Between the stator frame and the brake housing of a servo motor sits a plate that aligns the two, screens the winding from brake dust and carries the cable cap. Both neighbours are 60 mm across, with recessed corners that leave arms 39 wide, and have 55.00 mm bores, the rear one 2.5 deep. Seen from the rear, with angles anticlockwise from the right, four M3 tie screws run through at radius 30, 31° from horizontal and every 90°, and a 2 mm spring pin at radius 31, 239°. Two M3 cap screws enter the top face 7 mm either side of the middle, 6.3 deep. A 15.6 mm shaft passes through. Until the rear bearing is fitted, the plate must keep the magnetic rotor off the stator: the air gap is 0.4, the shaft pivots in a bearing 77.5 ahead of the plate's front face, and the magnets end 13 ahead of it. A brake hub starts 4 mm behind that face. A plug 9.8 wide passes the front joint at the top, 1.5 left of centre seen from the rear. Yearly need: 20,000.

I die-cast it in A380 and turn a spigot of 54.97 on each side, 2 high, so both housings centre on one piece. The body is 5 thick, which leaves 1 mm of metal each side of the M3 threads in its edge. Inside, a web of only 2 mm closes the section and ends 1 mm short of the brake hub; a thicker pad at the top backs the cap screws.

The web's bore is 16.2, 0.3 clear of the shaft all round. If the magnets pull the rotor over, the shaft meets the web first. By then the magnets' rear end has moved 0.3 x 64 / 79 = 0.24, inside the 0.4 air gap. A notch 11 wide through the front spigot lets the plug pass. Faces, spigots, bore and holes are machined; the rest stays as cast, with draft.

The model, in OpenSCAD:

```openscad
// Centre plate. z runs rearward along the shaft from the plate's front face, y points up, and x to the right seen from the rear.

$fn = 96;
FINE = 240;  // facets of the large diameters
eps = 0.01;

SIDE = 60;
HALF = SIDE / 2;
// the body's section is a cross, its corners recessed to clear the screws that mount the motor
ARM = 39;
ARM_EDGE_R = 2;
RECESS_R = 5.25;
PLATE_AT = 86;
HOUSING_AT = 91;
PLATE_L = HOUSING_AT - PLATE_AT;
STOCK = 0.5;  // on die castings, where they are machined
DRAFT = 0.6;
CORE_DRAFT = 2;
CAST_R = 0.6;
LEAD_IN = 0.5;
SPIGOT_PLAY = 0.03;
M3_TAP_D = 2.5;
M3_CLEAR_D = 3.4;
TAP_ROOM = 2;  // drilled beyond the thread
LOBE_CIRCLE = 60;
LOBE_ANGLE = 31;
DOWEL_D = 2;
DOWEL_R = 31;
DOWEL_ANGLE = 239;
STATOR_D = 55;
PHASE_X = -1.5;
WAIST_D = 15.6;
PLATE_SPIGOT_H = 2;
PLATE_POCKET_D = 50.5;
WEB_AT = 1;
WEB_T = 2;
PAD_W = 21;
PAD_FROM = 18.5;
OUTLET_THREAD = 7.5;
PLATE_HOLE_D = WAIST_D + 0.6;  // closer than the air gap: it keeps the rotor off the stator until the rear bearing is in
FRAME_NOTCH_W = 11;
OUTLET_SCREW_Y = 7;

function polar(radius, angle) = radius * [cos(angle), sin(angle)];

function around(circle, count, start = 0) =
    [for (k = [0 : count - 1]) polar(circle / 2, start + k * 360 / count)];

function arc(centre, radius, from, to, steps = 24) =
    [for (k = [0 : steps]) centre + polar(radius, from + (to - from) * k / steps)];

TIE_HOLES = around(LOBE_CIRCLE, 4, LOBE_ANGLE);
DOWEL = polar(DOWEL_R, DOWEL_ANGLE);

// One arm of the cross and the recess that follows it, counterclockwise.
function arm_outline(inset) =
    let (x = HALF - ARM_EDGE_R, y = ARM / 2 - ARM_EDGE_R, c = ARM / 2 + RECESS_R)
    concat(
        arc([x, -y], ARM_EDGE_R - inset, -90, 0),
        arc([x, y], ARM_EDGE_R - inset, 0, 90),
        arc([c, c], RECESS_R + inset, 270, 180)
    );

function body_outline(inset, z) =
    [for (a = [0 : 90 : 270], p = arm_outline(inset))
        [p.x * cos(a) - p.y * sin(a), p.x * sin(a) + p.y * cos(a), z]];

// The body between its machined faces; the draft starts at the cast front face.
module body() {
    front = body_outline(STOCK * tan(DRAFT), 0);
    rear = body_outline((STOCK + PLATE_L) * tan(DRAFT), PLATE_L);
    n = len(front);
    polyhedron(
        points = concat(front, rear),
        faces = concat(
            [[for (i = [0 : n - 1]) i]],
            [[for (i = [0 : n - 1]) 2 * n - 1 - i]],
            [for (i = [0 : n - 1]) [i, i + n, (i + 1) % n + n]],
            [for (i = [0 : n - 1]) [i, (i + 1) % n + n, (i + 1) % n]]
        ),
        convexity = 6
    );
}

module plate_spigots() {
    r = (STATOR_D - SPIGOT_PLAY) / 2;
    front = -PLATE_SPIGOT_H;
    rear = PLATE_L + PLATE_SPIGOT_H;
    rotate_extrude($fn = FINE)
        polygon([
            [0, front], [r - LEAD_IN, front], [r, front + LEAD_IN],
            [r, rear - LEAD_IN], [r - LEAD_IN, rear], [0, rear]
        ]);
}

// A round core that narrows as it rises, its far end rounded.
module drafted_core(d, height, angle, end_radius) {
    z = height - end_radius;
    x = d / 2 - z * tan(angle) - end_radius / cos(angle);
    rotate_extrude($fn = FINE)
        polygon(concat(
            [[0, 0], [d / 2, 0]],
            arc([x, z], end_radius, angle, 90),
            [[0, height]]
        ));
}

// A rounded rectangle that narrows as it rises; lead continues it below its plane.
module drafted_oblong(length, width, radius, height, angle, lead = 0) {
    hull()
        for (x = [-1, 1], y = [-1, 1])
            translate([x * (length / 2 - radius), y * (width / 2 - radius), -lead])
                cylinder(
                    h = height + lead,
                    r1 = radius + lead * tan(angle),
                    r2 = radius - height * tan(angle)
                );
}

// The pocket in one face, opening downwards, with its web at z = 0.
module pocket(depth) {
    height = depth + STOCK + PLATE_SPIGOT_H;
    difference() {
        translate([0, 0, -height])
            drafted_core(PLATE_POCKET_D, height, 2 * CORE_DRAFT, CAST_R);
        // a pad for the screws of the cap
        translate([0, PAD_FROM + 5, 0])
            mirror([0, 0, 1])
                drafted_oblong(PAD_W, 10, 2, depth, 2 * CORE_DRAFT, eps);
    }
}

module plate_bore() {
    r = PLATE_HOLE_D / 2;
    top = WEB_AT + WEB_T + 1;
    rotate_extrude($fn = FINE)
        polygon([
            [0, WEB_AT - eps], [r + LEAD_IN, WEB_AT - eps], [r + LEAD_IN, WEB_AT],
            [r, WEB_AT + LEAD_IN], [r, top], [0, top]
        ]);
}

module through_hole(d) {
    translate([0, 0, -PLATE_SPIGOT_H - 1])
        cylinder(h = PLATE_L + 2 * PLATE_SPIGOT_H + 2, d = d);
}

// A blind tapped hole, down from z = 0.
module tapped(size, tap_d, depth, room = TAP_ROOM) {
    translate([0, 0, -depth])
        cylinder(h = depth + eps, d = size);
    translate([0, 0, -depth - room])
        cylinder(h = depth + room, d = tap_d);
}

// A place on the top face of a housing piece, looking up.
module on_top(x, z) {
    translate([x, HALF, z])
        rotate([-90, 0, 0])
            children();
}

difference() {
    union() {
        body();
        plate_spigots();
    }

    translate([0, 0, WEB_AT])
        pocket(WEB_AT);
    translate([0, 0, WEB_AT + WEB_T])
        mirror([0, 0, 1])
            pocket(PLATE_L - WEB_AT - WEB_T);

    // way for the phase plug
    translate([PHASE_X, HALF - 2, -STOCK])
        mirror([0, 0, 1])
            drafted_oblong(FRAME_NOTCH_W, 10, 0.5, PLATE_SPIGOT_H + 1, -2 * CORE_DRAFT);

    plate_bore();

    for (p = TIE_HOLES)
        translate(p)
            through_hole(M3_CLEAR_D);
    translate(DOWEL)
        through_hole(DOWEL_D);

    for (x = [-OUTLET_SCREW_Y, OUTLET_SCREW_Y])
        on_top(x, PLATE_L / 2)
            tapped(3, M3_TAP_D, OUTLET_THREAD);
}
```
